Please design the upper half of the seats that hold a drone's arms in its body. There are two seats an arm, 3,600 a year.

Measure from the axis of the arm, a level carbon tube of 40 mm. The lower half ends 1 mm below the axis and has M4 threads 26 mm to each side. A deck plate lies 25 mm above the axis; it has 4.5 mm holes 15 mm to each side, and must be screwed down to this part. A vertical 8 mm pin passes through the middle of seat and tube. It lines them up, and carries the arm's bending from the tube into the deck plate and a second plate under the lower half. On the outer face a rubber boot takes M3 screws 31 mm to each side and 18 mm up. A rubber arch, 70 mm wide inside, fits over the seat.

If the seats took all the bending of the arm, this half would be pushed up with 2.0 kN. It gets wet with spray.

The cap has to clamp the tube, pass on up to 2.0 kN and give the deck its threads. I mill it from 6061-T6 and anodise it.

It is a block 70 mm wide, to fill the rubber arch, and 14 mm thick along the arm. It stops 1 mm above the tube's axis. With the lower half that leaves a 2 mm gap, so the bolts squeeze the tube before the halves meet.

Two M4 bolts go down into the lower half. Each takes 1.0 kN, or about 115 MPa in its thread. Their heads sink into 8 x 4.5 mm counterbores, because the deck lies flat on top. The deck's own M4 threads stand between them, 15 mm out, and run through to the tube's bore.

The 8 mm hole is reamed for the pin. The boot's M3 threads are blind, 6 mm deep. Every cap has them, though only the outer one of each arm uses them, so there is one part to make and stock.

The part in FreeCAD (millimetres):

```python
"""Arm cap."""

import math
import FreeCAD as App
import Part
from FreeCAD import Vector


def tan(degrees): return math.tan(math.radians(degrees))


SIDES = (1, -1)
CLEAR = {3: 3.4, 4: 4.5, 5: 5.5, 6: 6.6}  # ISO 273 clearance holes
PITCH = {3: 0.5, 4: 0.7, 5: 0.8, 6: 1.0}
TUBE_D = 40
SEAT_H, SEAT_W, SEAT_T, SEAT_GAP = 25, 70, 14, 1  # each half stops short of the tube's middle, so that it clamps
SEAT_BOLT_Y, SEAT_BOLT_SINK, DECK_SCREW_Y = 26, (8, 4.5), 15  # each cap is bolted to its saddle, and the top plate to the caps
PEG_D = 8
COLLAR_SCREW_Y = 31
COLLAR_SCREW_Z = 18
COLLAR_THREAD = 6


def aim(at, way):
    """A place whose z axis points the given way."""
    return App.Placement(Vector(*at), App.Rotation(Vector(0, 0, 1), Vector(*way)))


def blind_hole(d, depth, pitch):
    """A tapped hole from z = 0 down, with the tap drill's hole and point beyond its thread."""
    core, bottom = (d - pitch) / 2, depth + 3 * pitch
    point = core * tan(20)
    thread = Part.makeCylinder(d / 2, depth, Vector(0, 0, -depth))
    drill = Part.makeCylinder(core, bottom - depth, Vector(0, 0, -bottom))
    tip = Part.makeCone(0, core, point, Vector(0, 0, -bottom - point))
    return thread.fuse(drill).fuse(tip).removeSplitter()


def seat_half(hole):
    seat = Part.makeBox(SEAT_T, SEAT_W, SEAT_H - SEAT_GAP, Vector(-SEAT_T / 2, -SEAT_W / 2, SEAT_GAP))
    seat = seat.cut(Part.makeCylinder(TUBE_D / 2, 2 * SEAT_T, Vector(-SEAT_T, 0, 0), Vector(1, 0, 0)))
    for s in SIDES:
        seat = seat.cut(Part.makeCylinder(hole / 2, SEAT_H, Vector(0, s * SEAT_BOLT_Y, 0)))
    seat = seat.cut(Part.makeCylinder(PEG_D / 2, SEAT_H))  # reamed for the pin that carries the arm's bending from the tube into the plates
    for s in SIDES:
        screw = blind_hole(3, COLLAR_THREAD, PITCH[3])
        place = aim((SEAT_T / 2, s * COLLAR_SCREW_Y, COLLAR_SCREW_Z), (1, 0, 0))
        seat = seat.cut(screw.transformed(place.toMatrix()))
    return seat


cap = seat_half(CLEAR[4])
for s in SIDES:
    cap = cap.cut(Part.makeCylinder(SEAT_BOLT_SINK[0] / 2, SEAT_BOLT_SINK[1],
                                    Vector(0, s * SEAT_BOLT_Y, SEAT_H - SEAT_BOLT_SINK[1])))
for s in SIDES:  # tapped M4
    cap = cap.cut(Part.makeCylinder(4 / 2, SEAT_H, Vector(0, s * DECK_SCREW_Y, 0)))

result = cap.removeSplitter()
Part.show(result)
```
